The little finger of a child's prosthetic hand has no drive of its own: it rides on the end of the ring finger's axle, and needs a support there that also looks like a knuckle. The axle is 7.43 mm thick and turns through 90 degrees, slowly. Its axis lies 10.5 mm above an aluminium seat, through which two M2 screws come up, 2.4 mm to the back of the axis and 2.6 mm to the palm side, each reaching 3 mm in. The finger's two cheeks are 8.1 mm apart and its root sweeps a radius of 7.5 mm round the axle. Up to 25 N comes from the fingertip. Sand and splashes reach it, and 150 are wanted each year.

With 25 N on a bore 7.5 mm long and 7.5 mm wide, the pressure is 25 / 56 = 0.4 MPa. Nylon bears that without a separate bush, so the post is its own bearing. It is sintered in PA12 and its bore is reamed to 7.5 mm, which leaves 0.07 mm of play on the axle.

The knuckle is a barrel of 7.1 mm radius, crowned by 0.7 mm toward its sides. At 7.5 mm wide it keeps 0.3 mm from each cheek, enough for a sintered surface. Below it a foot of 7.1 x 10.4 mm with rounded corners stands on the seat and spans both screws.

M2 threads cut in nylon would soon wear, so two 3 mm holes, 4.2 mm deep, take melted-in threaded inserts.

The model, in build123d:

```python
"""Little knuckle."""

from build123d import *

MOTOR_Z = -10.5
LEAD_IN = 0.3
NYLON_GAP = 0.3  # between a sintered piece and what it must not touch
LITTLE_W, LITTLE_R, POST_HALF, POST_FOOT, POST_SCREWS = 8, 7.1, 3.55, 5.4, (-2.4, 2.6)
LITTLE_BORE = 7.5
FORK_PLAY = 0.05
LITTLE_IN = LITTLE_W / 2 + FORK_PLAY
UP = (Align.CENTER, Align.CENTER, Align.MIN)
X = Vector(1, 0, 0)
Z = Vector(0, 0, 1)


def hole(at, way, d, depth, mouth=0.0, point=False):
    """Cuts a hole from at along way; mouth is the diameter of its 90 degree lead-in or countersink."""
    with Locations(Plane(at, z_dir=way)):
        Cylinder(d / 2, depth, align=UP, mode=Mode.SUBTRACT)
        if mouth:
            Cone(mouth / 2, d / 2, (mouth - d) / 2, align=UP, mode=Mode.SUBTRACT)
        if point:
            with Locations((0, 0, depth)):
                Cone(d / 2, 0, 0.18 * d, align=UP, mode=Mode.SUBTRACT)


def window(x0, x1, z0, z1, radius):
    with BuildSketch() as shape:
        with Locations(((x0 + x1) / 2, (z0 + z1) / 2)):
            RectangleRounded(x1 - x0, z1 - z0, radius)
    return shape.sketch


def crowned(radius, width, crown):
    """A knuckle's barrel about x."""
    with BuildSketch() as half:
        with BuildLine():
            Polyline((-width / 2, radius - crown), (-width / 2, 0), (width / 2, 0), (width / 2, radius - crown))
            ThreePointArc((width / 2, radius - crown), (0, radius), (-width / 2, radius - crown))
        make_face()
    revolve(half.sketch.rotate(Axis.X, -60), Axis.X)


half = LITTLE_IN - NYLON_GAP
with BuildPart() as post:
    crowned(LITTLE_R, 2 * half, 0.7)
    extrude(Plane.XY.offset(MOTOR_Z) * window(-POST_HALF, POST_HALF, 0.4 - POST_FOOT, POST_FOOT, 2), -2 - MOTOR_Z, dir=Z)
    hole((half, 0, 0), -X, LITTLE_BORE, 2 * half, LITTLE_BORE + 2 * LEAD_IN)
    for y in POST_SCREWS:
        hole((0, y, MOTOR_Z), Z, 3, 4.2)

result = post.part
```
